Liquid tank of a spraying drone, 40 L usable. It hangs through a frame and is weighed in flight.

- Datum: the frame's centre. The frame slopes 10 degrees down to the front.
- Along and square to the frame: side beams 324 mm apart inside. Front load pads, 60 x 14 mm, 250 ahead, 172 each side, tops 53 up. Rear pad on the centre line, 76 behind, top 45 up. The pads must locate the tank.
- Safety pegs, 20 mm at the side beams and tapering to 18.3 at their tips, level with the datum, at 105 and 165 ahead each side, in to 128. They touch only if it lifts, then push with 226 N each.
- Level axes: battery 95 behind, nose cover 322 ahead. Pumps each side at 14 ahead, 333 down: 22 mm ports, 90 across faces.
- Upright filler: 106 mm neck, 108 ahead, 100 left, rim 208.5 up. Four cap lugs, undersides 10.5 below the rim.
- 16 mm holes for drain and level probe.
- 30,000 yearly.

A closed vessel of this size for farm chemicals suits blow-moulded HDPE: one piece, no seam to weld, 2.5 mm nominal wall.

The tank is T-shaped from the front. A shoulder 400 mm wide lies over the frame and carries the weight. The belly, 292 mm wide, hangs between the beams with 16 mm free each side for bulging. It slopes into a 90 mm wide sump, whose flat sides take the pumps near the lowest point.

Pockets 8 mm deep, with 1.5 mm of play, locate the shoulder on the front pads. The pegs enter blind sockets, 32 mm wide and 26 mm deep, set 4 mm high, because a full tank sags. Just over 2 mm of lift brings them into contact, before the pads leave their pockets.

Pockets and sockets all lie along the mould's sideways pull, so no slide is needed. Grooves 14 mm wide stiffen the flat sides. The ports are drilled afterwards. The wall thins round the sockets, so first samples must be gauged there.

CAD program (CadQuery, mm):

```python
"""Tank. The origin is on the ground below the frame's centre, so the brief's datum lies at z = 544; x points ahead, y left, z up."""

import math
import cadquery as cq

FRAME_HEIGHT, FRAME_TILT = 544, 10  # it slopes down to the nose
FRAME_HALF = 182
BEAM_HIGH, BEAM_WIDE = 62, 20
BEAM_TOP = BEAM_HIGH / 2
CELL_X = 250
CELL_HIGH = 11
TANK_WALL = 2.5
TANK_SEAT = BEAM_TOP + CELL_HIGH + 3  # the shoulder, above the frame's middle
PAD_HALF, PAD_POCKET, PAD_PLAY = (30, 7), 8, 1.5  # the front load pads stand in pockets of the shoulder and keep the tank from sliding
KEEPER_X = 135
KEEPER_PEGS = (-30, 30)
TANK_SOCKET_D, TANK_SOCKET_DEEP, TANK_SOCKET_RISE = 32, 26, 4  # clear of the pegs all round, so that the cells carry all the weight; most above, where a full tank sags
TANK_BACK, BELLY_HALF, SUMP_HALF = -22, 146, 45
BELLY_FRONT = [(250, 298), (312, 415)]
NECK_AT, NECK_D, NECK_TOP = (108, 100), 106, 752.5
BAYONET_Z, BAYONET_HALF, BAYONET_DEEP = 742, 10, 3.5  # where the lugs of neck and cap meet
PUMP_AT = (14, 211)
PUMP_PORT = 22
DRAIN_X = 12
DRAIN_HOLE = 16
BELLY_GROOVES, SHOULDER_GROOVE, GROOVE_SIZE = ((135, 190), (345, 395, 440)), (-30, 200, 76), (14, 2, 68)  # upright and level ones; along the frame; width, depth and draft
SIDE = cq.Location(cq.Plane.named("XZ"))  # outlines in x and z, drawn toward -y
END = cq.Location(cq.Plane.named("YZ"))
Y, Z = cq.Vector(0, 1, 0), cq.Vector(0, 0, 1)
BOTH = (-1, 1)


def tan(degrees):
    return math.tan(math.radians(degrees))


def rect(x0, x1, y0, y1, r=0):
    return [(x0, y0, r), (x1, y0, r), (x1, y1, r), (x0, y1, r)]


def inset(corners, by):
    """The outline moved inward; its corner radii follow."""
    points = [cq.Vector(p[0], p[1]) for p in corners]
    turn = math.copysign(1, sum(a.cross(b).z for a, b in zip(points, points[1:] + points[:1])))
    moved = []
    for k, p in enumerate(points):
        a, b = (p - points[k - 1]).normalized(), (points[(k + 1) % len(points)] - p).normalized()
        q = p + Z.cross(a + b) * (turn * by / (1 + a.dot(b)))
        r = corners[k][2] if len(corners[k]) > 2 else 0
        moved.append((q.x, q.y, r and max(r - by * turn * math.copysign(1, a.cross(b).z), 0.4)))
    return moved


def outline(corners):
    """A face through corners (x, y) or (x, y, radius)."""
    face = cq.Face.makeFromWires(cq.Wire.makePolygon([cq.Vector(p[0], p[1]) for p in corners], close=True))
    for x, y, r in (p for p in corners if len(p) > 2 and p[2]):
        corner = min(face.Vertices(), key=lambda v: (v.Center() - cq.Vector(x, y)).Length)
        face = face.fillet2D(r, [corner])
    return face


def prism(corners, z0, z1, draft=0, place=cq.Location()):
    """Extrudes the outline from z0 to z1; it narrows on the way by the draft angle."""
    base = outline(corners).moved(cq.Location((0, 0, z0)))
    if draft:
        end = outline(inset(corners, abs(z1 - z0) * tan(draft))).moved(cq.Location((0, 0, z1)))
        solid = cq.Solid.makeLoft([base.outerWire(), end.outerWire()], True)
    else:
        solid = cq.Solid.extrudeLinear(base, cq.Vector(0, 0, z1 - z0))
    return cq.Workplane(obj=solid.moved(place))


def neck_post(d, z0, z1):
    """A round boss or hole of diameter d on the neck's axis."""
    return cq.Workplane("XY", origin=(*NECK_AT, z0)).circle(d / 2).extrude(z1 - z0)


def round_peg(d, long, draft, nose, place):
    """A drafted peg or blind hole with a rounded end, below the plane; its diameter is d where it passes the plane."""
    profile = outline([(0, 1), (d / 2 + tan(draft), 1), (d / 2 - long * tan(draft), -long, nose), (0, -long)])
    peg = cq.Solid.revolve(profile.moved(SIDE), 360, cq.Vector(0, 0, 0), Z)
    return cq.Workplane(obj=peg.moved(place))


def rounded_block(radius, wall, *views):
    """A convex body from its outlines in two or three views, all edges rounded; with a wall, the room inside it."""
    core, *others = [prism(inset(corners, radius), *(span or (-1000, 1000)), place=place) for corners, place, *span in views]
    for other in others:
        core = core.intersect(other)
    hollow = core.solids().val().shell([], radius - wall)
    skin = max(hollow.Shells(), key=lambda s: s.Area())
    return cq.Workplane(obj=cq.Solid.makeSolid(skin))


def blend(body, tool, radius, cut=True):
    """Cuts the tool away, or adds it, and rounds the corners that this has made."""
    joined = body.cut(tool) if cut else body.union(tool)
    old = cq.Compound.makeCompound([*body.edges().vals(), *tool.edges().vals()])
    box = tool.val().BoundingBox()
    near = cq.selectors.BoxSelector((box.xmin - 1, box.ymin - 1, box.zmin - 1), (box.xmax + 1, box.ymax + 1, box.zmax + 1))

    def is_new(edge):
        points = (cq.Vertex.makeVertex(*edge.positionAt(t).toTuple()) for t in (0.3, 0.6))
        return any(p.distance(old) > 0.01 for p in points)

    return joined.newObject([e for e in joined.edges(near).vals() if is_new(e)]).fillet(radius)


def end_view(half):
    """The whole of an outline that is symmetric about its second axis."""
    return [*half, *((-p[0], *p[1:]) for p in reversed(half))]


FRAME = cq.Location((0, 0, FRAME_HEIGHT), (0, 1, 0), FRAME_TILT)
UP = cq.Vector(math.sin(math.radians(FRAME_TILT)), 0, math.cos(math.radians(FRAME_TILT)))


def on_frame(x, z):
    """A point of the frame's side view, in the aircraft's x and z."""
    p = (FRAME * cq.Location((x, 0, z))).toTuple()[0]
    return p[0], p[2]


TANK_ROOF, TANK_DOME_R, SHOULDER_HALF = 712, 42, 200
BELLY_FLOOR = [(TANK_BACK, 245), BELLY_FRONT[0]]
FRONT_SLOPE = cq.Vector(BELLY_FRONT[1][0] - BELLY_FRONT[0][0], 0, BELLY_FRONT[1][1] - BELLY_FRONT[0][1]).normalized()
GAUGE = cq.Vector(BELLY_FRONT[0][0], -100, BELLY_FRONT[0][1]) + FRONT_SLOPE * 82
SUMP = [(-5, 320), (-5, 184), (24, 182), (176, 238), (216, 320)]
SUMP_FLOOR = cq.Vector(SUMP[2][0] - SUMP[1][0], 0, SUMP[2][1] - SUMP[1][1])
DRAIN = cq.Vector(SUMP[1][0], 0, SUMP[1][1]) + SUMP_FLOOR * ((DRAIN_X - SUMP[1][0]) / SUMP_FLOOR.x)


def neck_lugs():
    """The two that face the mould's halves have a stop and a detent for the cap."""
    z, h, r = BAYONET_Z, BAYONET_HALF + 0.1, NECK_D / 2
    plain, catch = [(-h - 2.5, z), (h + 2.5, z)], [(-h - 2.5, z - 4), (-h, z - 4), (-h, z), (h, z), (h + 0.4, z - 0.5), (h + 2.5, z)]
    lugs = cq.Workplane()
    for k in range(4):
        place = cq.Location((*NECK_AT, 0), (0, 0, 1), 90 * k) * END
        lugs = lugs.union(prism([*(catch if k % 2 else plain), (h + 2.5, z + 2.5), (-h - 2.5, z + 2.5)], r - 3, r + 6, place=place))
    return lugs.intersect(neck_post(NECK_D + 2 * BAYONET_DEEP, z - 9, z + 9))


def tank_shoulder(wall):
    """The dome above the frame; its underside lies on the load cells."""
    side = [on_frame(-96, -20), on_frame(312, -20), (316, 608), (186, TANK_ROOF, 260), (36, TANK_ROOF, 320), (-68, 682)]
    end = end_view([(SHOULDER_HALF, -20), (SHOULDER_HALF, 96), (156, 215)])
    return (
        rounded_block(TANK_DOME_R, wall, (side, SIDE), (end, FRAME * END))
        .intersect(prism(rect(-500, 500, -500, 500), TANK_SEAT + wall, 1000, place=FRAME))
        .faces(cq.selectors.DirectionMinMaxSelector(UP, False))
        .edges()
        .fillet(14 - wall)
    )


def pad_pocket(side, wall):
    """Open to the side, so that the mould draws."""
    x, y = (v + PAD_PLAY for v in PAD_HALF)
    plan = rect(CELL_X - x, CELL_X + x, side * (FRAME_HALF - BEAM_WIDE / 2 - y), side * 230)
    return rounded_block(3, -wall, (plan, FRAME, 0, TANK_SEAT + PAD_POCKET - 3))


def keeper_place(side, out):
    """Square to a keeper's pegs, so far from the aircraft's middle; z points outward, y up from the frame."""
    return FRAME * cq.Location(cq.Plane((KEEPER_X, side * out, 0), (-side, 0, 0), (0, side, 0)))


def tank_grooves(side, wall):
    """Stiffen the flat sides: a grid in the belly, and a crease along the shoulder."""
    ((x0, x1), levels), (start, end, z), h, deep, draft = BELLY_GROOVES, SHOULDER_GROOVE, GROOVE_SIZE[0] / 2, *GROOVE_SIZE[1:]
    belly = SIDE * cq.Location((0, 0, -side * (BELLY_HALF - wall)))
    shoulder = FRAME * SIDE * cq.Location((0, 0, -side * (SHOULDER_HALF - wall)))
    wider = wall * tan(45 - draft / 2)
    grooves = prism(inset(rect(x0 - h, x1 + h, levels[0] - h, levels[-1] + h, 10), -wider), 0, side * deep, draft, belly)
    for low, high in zip(levels, levels[1:]):
        grooves = grooves.cut(prism(inset(rect(x0 + h, x1 - h, low + h, high - h, 4), wider), 0, side * deep, -draft, belly))
    return grooves.union(prism(inset(rect(start, end, z - h, z + h, 6), -wider), 0, side * deep, draft, shoulder))


def tank_body(wall):
    """The tank's outside, or with its wall the room inside: shoulder, belly, sump and filler neck."""
    belly = [(TANK_BACK, 640), *BELLY_FLOOR, BELLY_FRONT[1], (312, 470), (268, 590)]
    belly_end = end_view([(BELLY_HALF, 660), (BELLY_HALF, 312), (92, 230)])
    floor = cq.Vector(BELLY_FLOOR[0][0], 0, BELLY_FLOOR[0][1])
    floor_up = cq.Vector(BELLY_FLOOR[0][1] - BELLY_FLOOR[1][1], 0, BELLY_FLOOR[1][0] - BELLY_FLOOR[0][0]).normalized()
    tank = (
        tank_shoulder(wall)
        .union(rounded_block(12, wall, (belly, SIDE), (belly_end, END)))
        .union(rounded_block(6, wall, (SUMP, SIDE), (rect(-SUMP_HALF, SUMP_HALF, 150, 340), END)))
    )
    tank = blend(tank, neck_post(NECK_D - 2 * wall, 660, NECK_TOP + wall), 5 + wall, cut=False)
    for point, up in ((cq.Vector(0, 0, FRAME_HEIGHT) + UP * (TANK_SEAT + wall), UP), (floor + floor_up * wall, floor_up)):
        face = min((f for f in tank.faces().vals() if f.innerWires()), key=lambda f: abs((f.Center() - point).dot(up)))
        tank = tank.newObject(face.innerWires()[0].Edges()).fillet(3 + wall)
    for s in BOTH:
        tank = blend(tank, pad_pocket(s, wall), 4.8 - wall)
        tank = tank.cut(tank_grooves(s, wall))
        for x in KEEPER_PEGS:  # blind sockets, along the mould's pull
            place = keeper_place(s, BELLY_HALF - wall) * cq.Location((x, TANK_SOCKET_RISE, 0))
            socket = round_peg(TANK_SOCKET_D + 2 * wall, TANK_SOCKET_DEEP, 2, 6 + wall, place)
            tank = blend(tank, socket, 2 * TANK_WALL - wall)
    if not wall:
        tank = tank.union(neck_lugs())
    return tank


TANK_HOLES = [*((cq.Vector(PUMP_AT[0], s * SUMP_HALF, PUMP_AT[1]), Y * -s, PUMP_PORT, 5) for s in BOTH), (GAUGE, FRONT_SLOPE.cross(Y), 16, 5),
              (DRAIN, SUMP_FLOOR.cross(Y), DRAIN_HOLE, 5)]

tank = tank_body(0).cut(tank_body(TANK_WALL))
tank = tank.cut(neck_post(NECK_D - 2 * TANK_WALL + 0.5, BAYONET_Z - 3, BAYONET_Z + 5))  # the wall draws into the lugs
for at, along, d, depth in TANK_HOLES:
    tank = tank.cut(cq.Workplane(obj=cq.Solid.makeCylinder(d / 2, depth, at, along)))

result = tank
```
